- Main half of the housing that swings and locks a quadcopter's leg. A cover closes its open face, the split.
- Datum: the leg's pivot at the split; x outward, y up, depth from the split, mm.
- Hangs under a plate at y 17, on M3 screws at x −52 and −8, depth 25.
- On the craft's left, the rear arm's lock knob, 16 mm across, hangs under the same plate at x −0.6, depth 36.2.
- Dowels, 24 long and centred on the split: 4 mm at (0, 0), 3 mm at (−10.5, −2.5). The thinner one carries a rubber buffer, 7 mm across, that stops the leg.
- A nut slides along y 10 between x ±12.3, with 0.5 of overrun to a stop. Its 5 mm pin carries a magnet to depth 13.9.
- Gearmotor: 24 long, 10 high, 12 wide, front at x −32. An M4 screw follows, with an 8 mm hub from x −29.9 to −20.1 that takes the thrust.
- The leg's fork is 15.2 wide.
- A driver board, 85.4 × 21.3, reads the magnet.
- Landing: the pin pushes up with 230 N at x 12.3; the inner screw pulls with 70 N.
- 4,000 a year.

Beds for motor, screw, nut and leg all open toward the split, so one moulding in PA6-GF30 locates the whole drive.

The landing load sets the wall at the nut's guide. The general side wall is 2.4 mm; under a 5 mm pin that gives 230 / 12 = 19 MPa. A rib makes it 4.5 mm there, and the pressure falls to 10 MPa. The guide slot is 5.1 mm wide, and its ends are the overrun stops. It runs right through, so that the magnet reaches the board.

The board closes a pocket on the back, 16 mm from the split, and so serves as the lid. Both dowel holes are blind, so the dowels can't walk out.

Two ears 10 mm wide and 3.2 mm thick take the plate's screws. The inner one sees 70 N × 9 mm / 17 mm³ = 37 MPa at its root, which the glass-filled nylon bears.

The model, in CadQuery:

```python
"""Retract case. Lies behind the split, with the driver board as the lid of its pocket."""

import math
import cadquery as cq


def tan(degrees):
    return math.tan(math.radians(degrees))


LEG_Z = -34
DRAFT, SHUT_OFF, LEAD_IN = 1, 3, 0.3
M3_CLEAR = 3.4
TAPPING_PILOT = 1.8
PLATE_T = 2
PLATE_GAP = 30
DECK = PLATE_GAP / 2 + PLATE_T
PILOT_DEEP = 6.2
PIVOT_D = 4
CLOSE = 0.1
RUNNING = 0.2
SCREW_Y = 10
SCREW_D = 4
NUT_STROKE, OVERRUN = 12.3, 0.5  # each way from the middle; over the last 2.3 mm the nut's pins ride on a lock flat
TRUNNION_D = 5
BUFFER_X = -10.5
BUFFER_Y = -2.5
BUFFER_PIN = 3
BUFFER_D = 7
CASE_IN, CASE_OUT, CASE_LOW, CASE_TOP = -65, 21, -8, -DECK - LEG_Z
CASE_ROOM, CASE_SIDE, CASE_LID, CASE_WALL, PIN_L = 7.8, 10.2, 16, 2, 24
GUIDE_RIB = (-19.5, 19.5, 3.5, 12.3)  # a rib carries a landing round the nut's guide: its two ends, lower edge and top
GEARBOX_X = -32
HUB_FROM = -29.9
HUB_TO = -20.1
THRUST_X = -17.6
CASE_SCREWS = ((-57, -2), (-40, -2), (-22.5, -2))
CASE_EARS, EAR_W, EAR_T, EAR_R, EAR_HOLE = (-52, -8), 10, 3.2, 4.5, 25
BOARD_POSTS, WIRE_HOLE = ((-53, 9.5), (9.5, -2)), (-60.5, SCREW_Y)


def post(x, y, d, z0, z1, draft=DRAFT):
    """A round post, d across at z0, that narrows toward z1."""
    height = z1 - z0
    cone = cq.Solid.makeCone(d / 2, d / 2 - height * tan(draft), height, cq.Vector(x, y, z0), cq.Vector(0, 0, 1))
    return cq.Workplane(obj=cone)


def mouth(x, y, d, z):
    """The lead-in of a bore that starts at z and goes up."""
    return post(x, y, d + 2 * LEAD_IN + 1, z - 0.5, z + LEAD_IN + 0.2, 45)


def block(x0, x1, y0, y1, z0, z1, draft):
    """A block that has these sizes at z0 and narrows toward z1."""
    lean = abs(z1 - z0) * tan(draft)
    return (
        cq.Workplane("XY", origin=((x0 + x1) / 2, (y0 + y1) / 2, z0))
        .rect(x1 - x0, y1 - y0)
        .workplane(offset=z1 - z0)
        .rect(x1 - x0 - 2 * lean, y1 - y0 - 2 * lean)
        .loft(ruled=True)
    )


CASE_FLOOR, CASE_ROOF = SCREW_Y - 5.1, SCREW_Y + 5.1  # the gearmotor lies between them
CASE_PINS = ((0, 0, PIVOT_D), (BUFFER_X, BUFFER_Y, BUFFER_PIN))


def guide_slot(z):
    """Guides the nut, bears the locked leg's load, and stops an overrun."""
    width = TRUNNION_D + CLOSE
    return cq.Workplane("XY", origin=(0, SCREW_Y, z)).slot2D(2 * (NUT_STROKE + OVERRUN) - CLOSE + width, width)


def case_room():
    """The chambers, beds and holes that open toward the split."""
    back, low = GEARBOX_X - 24.2, CASE_LOW + CASE_WALL
    chambers = [
        (CASE_IN + CASE_WALL, back - CASE_WALL, CASE_FLOOR, CASE_ROOF),
        (back, GEARBOX_X + 0.1, CASE_FLOOR, CASE_ROOF),
        (HUB_FROM - 0.2, HUB_TO + 0.2, CASE_FLOOR, CASE_ROOF),
        (CASE_IN + CASE_WALL, HUB_TO + 0.2, low, CASE_FLOOR - CASE_WALL),
        (THRUST_X, CASE_OUT + 9, low, CASE_TOP + 5),
    ]
    # the leg's way out
    room = block(BUFFER_X - BUFFER_D / 2 - 1, CASE_OUT + 8, CASE_LOW - 5, 0, -1, CASE_ROOM, SHUT_OFF)
    for chamber in chambers:
        room = room.union(block(*chamber, -1, CASE_ROOM, DRAFT / 2))
    for x in (GEARBOX_X - 9.3, GEARBOX_X - 20):  # hold the gearmotor
        room = room.cut(block(x, x + 1.6, CASE_FLOOR - 1, CASE_ROOF + 1, CASE_ROOM + 1, 6.05, DRAFT))
    for x, y in CASE_SCREWS:
        room = room.cut(post(x, y, 5.4, -2, CASE_ROOM + 1, -DRAFT / 2))
    room = room.union(block(back - 3, back + 1, SCREW_Y - 3, SCREW_Y + 3, -1, 5.4, DRAFT))  # the motor's terminals
    room = room.union(
        cq.Workplane("YZ", origin=(GEARBOX_X - 1, SCREW_Y, 0))
        .circle((SCREW_D + RUNNING) / 2)
        .extrude(THRUST_X - GEARBOX_X + 2)
    )
    room = room.union(guide_slot(0).extrude(CASE_SIDE))
    for x, y, d in CASE_PINS:  # blind, so that the dowel can't walk out
        bore = cq.Workplane("XY", origin=(x, y, 0)).circle((d + CLOSE) / 2).extrude(PIN_L / 2 + 0.4)
        room = room.union(bore).union(mouth(x, y, d + CLOSE, CASE_ROOM))
    pilots = cq.Workplane("XY", origin=(0, 0, -1)).pushPoints(CASE_SCREWS).circle(TAPPING_PILOT / 2).extrude(8.5)
    wire_hole = cq.Workplane("XY").center(*WIRE_HOLE).circle(3.6 / 2).extrude(CASE_SIDE)
    return room.union(pilots).union(wire_hole)


def case_half():
    side = (
        cq.Sketch()
        .polygon([
            (CASE_IN, CASE_LOW), (CASE_OUT, CASE_LOW), (CASE_OUT, CASE_TOP + 2),
            (CASE_IN, CASE_TOP + 2), (CASE_IN, CASE_LOW),
        ])
        .vertices("<Y")
        .fillet(4)
    )
    half = cq.Workplane("XY").placeSketch(side).extrude(CASE_LID, taper=DRAFT / 2)
    for x in CASE_EARS:
        ear = block(x - EAR_W / 2, x + EAR_W / 2, CASE_TOP - EAR_T, CASE_TOP + 2, CASE_ROOM + 0.5, EAR_HOLE + EAR_R, DRAFT / 2)
        half = half.union(ear.faces(">Z").edges("|Y").fillet(EAR_R))  # round, to clear the rear arm's knob

    x0, x1 = CASE_IN + CASE_WALL, CASE_OUT - CASE_WALL
    y0, y1 = CASE_LOW + CASE_WALL, CASE_TOP - EAR_T - 0.3
    pocket = cq.Sketch().polygon([(x0, y0), (x1, y0), (x1, y1), (x0, y1), (x0, y0)]).vertices().fillet(1.5)
    half = half.cut(
        cq.Workplane("XY", origin=(0, 0, CASE_SIDE)).placeSketch(pocket).extrude(CASE_LID - CASE_SIDE, taper=-DRAFT)
    )
    for x, y in BOARD_POSTS:
        half = half.union(post(x, y, 5.2, CASE_SIDE - 0.5, CASE_LID))
    half = half.cut(
        cq.Workplane("XY", origin=(0, 0, CASE_LID))
        .pushPoints(BOARD_POSTS)
        .circle(TAPPING_PILOT / 2)
        .extrude(-PILOT_DEEP)
    )
    half = half.union(block(*GUIDE_RIB[:3], CASE_TOP + 2, CASE_SIDE - 0.5, GUIDE_RIB[3], DRAFT))

    # trim the top flat
    half = half.cut(cq.Workplane("XZ", origin=(0, CASE_TOP, 0)).rect(200, 200).extrude(-10))

    # open for the magnet's pin
    half = half.cut(guide_slot(CASE_SIDE).extrude(GUIDE_RIB[3] - CASE_SIDE, taper=-DRAFT))
    for x, y, d in CASE_PINS:
        half = half.union(post(x, y, d + 4.4, CASE_SIDE - 0.5, PIN_L / 2 + CASE_WALL))
    half = half.cut(
        cq.Workplane("XZ", origin=(0, CASE_TOP, 0))
        .pushPoints([(x, EAR_HOLE) for x in CASE_EARS])
        .circle(M3_CLEAR / 2)
        .extrude(EAR_T + 0.1)
    )
    return half.cut(case_room())


result = case_half().mirror("XY")
```
